Half of a barrel that turns a toy tablet's camera through half a turn. Datum: x on the turning axis, z 0 on the joint between the halves, lens towards +z; mm.
- Pod front: barrel 58.2 × 27 (y) × 24, corners R9.5; its screw bosses ø4.4 end at z −3.5, at (−14.5,−7) and (14.5,7).
- Case: notch walls x ±30 to ±32.2 with bearings ø10.3; notch floor 15.1 from the axis.
- Detent sleeve: bore 5.2 (y) × 4.6, 4 deep, from x −32.6 outward.
- Stop shoulder: a rib at x 35, clear of the axis by 5.5, allows a reach of 8.5 towards +y; it catches 2.5 from the joint plane.
- Camera 8.5 square, centred, back at z 2.8; its ø2 lead leaves along +x and must not tug the module.
- Magnet ø6 × 5, axis along z, centre (0,−8.35,0).
- Pull 90 N; twist 0.45 N m.
- 100,000 a year.

The pivot on the lead's side has to be hollow, and the barrel must open to take the camera. Parting the barrel through its axis solves both: each half is an open ABS shell with 2 mm walls, carrying half of each 10 mm pivot. The lead leaves through a 4 mm bore in the +x one.

Collars leave 0.15 mm of end play a side in the notch. One pivot ends in half of a 5 x 4.4 mm key for the sleeve. The other carries half of the stop lug, 4.5 mm long and 2.5 mm thick. At 0.45 N m the lug meets about 450 / 6.4 = 70 N; the two halves press on each other and share it.

Inside, a cross backs the camera through a 2 mm foam pad squeezed to 1.4 mm. A rib at x 20 pinches the lead by 0.15 mm a side, so twist stops there. Two more ribs cradle the magnet. The screw heads sit in wells, below the surface that a finger rolls.

CAD program (CadQuery, mm):

```python
"""Pod back."""

import math
import cadquery as cq

SPLIT = 15
WALL = 2
RIB = 1.2
FINE_DRAFT = 0.5
GAP = 0.15
NOTCH_WIDTH = 60
FOAM = 2
SQUEEZE = 0.3
SQUEEZED = FOAM * (1 - SQUEEZE)
POD = (58.2, 27, 24)
POD_R = 9.5
POD_FLAT, POD_TAPER, POD_END_R = 38, 7, 5.5  # the barrel narrows toward its rounded ends
DISH_DEPTH = 2
POD_SCREWS, POD_SEAT = [(-14.5, -7), (14.5, 7)], -5
PIVOT_D = 10
PIVOT_BORE = 4
PIVOT_END = 37.5
TENON = (5, 4.4, 4)
SLEEVE_X = -32.6
LUG, LUG_X = (4.5, 8.2, 2.5), 35  # stop lug: length, reach, and thickness on each half of the pod
MAGNET = (6, 5)  # N35, poles along the lens's axis: the main board's sensor lets go at 97 degrees and closes at 84
MAGNET_Y, MAGNET_RIBS = WALL + GAP + (MAGNET[0] - POD[1]) / 2, (7.7, 3.6)  # length and pitch of its nest's ribs
CAMERA, CAMERA_BARREL, CAMERA_LEAD, LEAD_GRIP_X = (8.5, 3.5), (6.5, 2.5), 2, 20
CAMERA_BACK = POD[2] / 2 - DISH_DEPTH - RIB - CAMERA[1] - CAMERA_BARREL[1]
SMALL = (2.2, 6)
SEAT = 1.5


def rib(size, tip, root, at=(0, 0)):
    """A rectangular rib, size across at the tip and wider toward the root below it."""
    grow = 2 * (tip - root) * math.tan(math.radians(FINE_DRAFT))
    return (
        cq.Workplane("XY", origin=(at[0], at[1], root))
        .rect(size[0] + grow, size[1] + grow)
        .extrude(tip - root, taper=FINE_DRAFT)
    )


def posts(points, d, tip, root):
    """Round bosses or core pins, d across at the tip and wider toward the root."""
    height = abs(root - tip)
    root_r = d / 2 + height * math.tan(math.radians(FINE_DRAFT))
    post = cq.Solid.makeCone(d / 2, root_r, height, cq.Vector(0, 0, tip), cq.Vector(0, 0, root - tip))
    return cq.Workplane("XY").pushPoints(points).eachpoint(lambda loc: post.moved(loc))


def head_rooms(points, screw, seat):
    """Wells for screw heads, open downward."""
    return posts(points, 2 * screw[0] + 0.5, seat, seat - SPLIT)


def well_holes(points, screw, seat):
    """The well for each head, a clearance hole, and a socket for the boss above it."""
    d = screw[0]
    return (
        cq.Workplane("XY", origin=(0, 0, seat))
        .pushPoints(points)
        .circle(d / 2 + GAP)
        .extrude(2 * SEAT, both=True)
        .union(head_rooms(points, screw, seat))
        .union(posts(points, 2 * d + 2 * GAP, seat + SEAT, seat + 2 * SEAT + 1))
    )


def pod_body(inset=0):
    """The pod's barrel about the x axis; its ends are drafted from the parting line."""
    end = POD[0] / 2 - inset
    section = cq.Sketch().rect(POD[2] - 2 * inset, POD[1] - 2 * inset).vertices().fillet(POD_R - inset)
    taper = (
        cq.Workplane("XY", origin=(0, 0, POD_FLAT / 2))
        .placeSketch(section)
        .extrude(end + 1 - POD_FLAT / 2, taper=POD_TAPER)
    )
    quarter = (
        cq.Workplane("XZ")
        .polyline([(0, -1), (POD[2], -1), (POD[2], end - POD[2] * math.tan(math.radians(1))), (0, end)])
        .close()
        .extrude(POD[1], both=True)
    )
    return (
        cq.Workplane("XY")
        .placeSketch(section)
        .extrude(POD_FLAT / 2)
        .union(taper)
        .intersect(quarter)
        .faces(">Z")
        .edges()
        .filter(lambda e: e.Center().x > 0.1)
        .fillet(POD_END_R - inset)
        .edges()
        .filter(lambda e: abs(e.Center().z - POD_FLAT / 2) < 0.01 and e.Center().x > 0.1)
        .fillet(40)
        .mirror("YZ", union=True)
        .mirror("XY", union=True)
        .rotate((0, 0, 0), (0, 1, 0), 90)
    )


def pod_room():
    """The inside of the pod and of its pivots"""
    bore = (
        cq.Workplane("YZ", origin=(SLEEVE_X + WALL, 0, 0))
        .circle(PIVOT_BORE / 2)
        .extrude(PIVOT_END - SLEEVE_X - WALL)
    )
    return pod_body(WALL).union(bore)


def pod_shell():
    """The back half of the pod: thrust collars, a hollow pivot for the cable with the stop lug, and a keyed one for the sleeve."""
    # pivots
    collars = cq.Workplane("YZ").circle(PIVOT_D / 2 + 1).extrude(NOTCH_WIDTH / 2 - GAP, both=True)
    pivots = cq.Workplane("YZ", origin=(SLEEVE_X, 0, 0)).circle(PIVOT_D / 2).extrude(PIVOT_END - SLEEVE_X)
    tenon = cq.Workplane("YZ", origin=(SLEEVE_X - TENON[2], 0, 0)).rect(*TENON[:2]).extrude(TENON[2])
    # the lug's two halves press on each other at a stop, and share its load
    lug = (
        cq.Workplane("YZ", origin=(LUG_X, 0, 0))
        .center(LUG[1] / 2, 0)
        .rect(LUG[1], 2 * LUG[2])
        .extrude(LUG[0] / 2, both=True)
        .intersect(cq.Workplane("YZ", origin=(LUG_X, 0, 0)).circle(LUG[1]).extrude(LUG[0], both=True))
    )
    front = cq.Workplane("XY").box(2 * POD[0], 2 * POD[1], POD[2], centered=(True, True, False))
    return pod_body().union(collars).union(pivots).union(tenon).union(lug).cut(pod_room()).cut(front)


def lead_grip(end):
    """Half of a rib that pinches the camera's lead, so that its twist never reaches the module"""
    lead = cq.Workplane("YZ", origin=(LEAD_GRIP_X, 0, 0)).circle(CAMERA_LEAD / 2 - GAP).extrude(RIB, both=True)
    return rib((RIB, 6), 0, end, (LEAD_GRIP_X, 0)).cut(lead)


def magnet_nest(end):
    """Half of the magnet's nest: two ribs that cradle its rim and back one pole"""
    magnet = (
        cq.Workplane("XY", origin=(0, MAGNET_Y, 0))
        .circle(MAGNET[0] / 2 + GAP)
        .extrude((MAGNET[1] + GAP) / 2, both=True)
    )
    size = (RIB, MAGNET_RIBS[0])
    return (
        rib(size, 0, end, (-MAGNET_RIBS[1] / 2, MAGNET_Y))
        .union(rib(size, 0, end, (MAGNET_RIBS[1] / 2, MAGNET_Y)))
        .cut(magnet)
    )


floor = WALL - POD[2] / 2
core = pod_body(WALL / 2)

# screw wells, half a turn apart
well = posts(POD_SCREWS[:1], 2 * SMALL[0] + 3, POD_SEAT + 2 * SEAT, floor - WALL).intersect(core)

# a cross that backs the camera's pad
inside = (
    rib((7, RIB), CAMERA_BACK - SQUEEZED, floor - 1)
    .union(rib((RIB, 7), CAMERA_BACK - SQUEEZED, floor - 1))
    .union(lead_grip(floor - 1))
    .union(magnet_nest(floor - 1))
)

result = (
    pod_shell()
    .union(inside.intersect(core))
    .union(well)
    .union(well.rotate((0, 0, 0), (0, 0, 1), 180))
    .cut(well_holes(POD_SCREWS, SMALL, POD_SEAT))
)
```
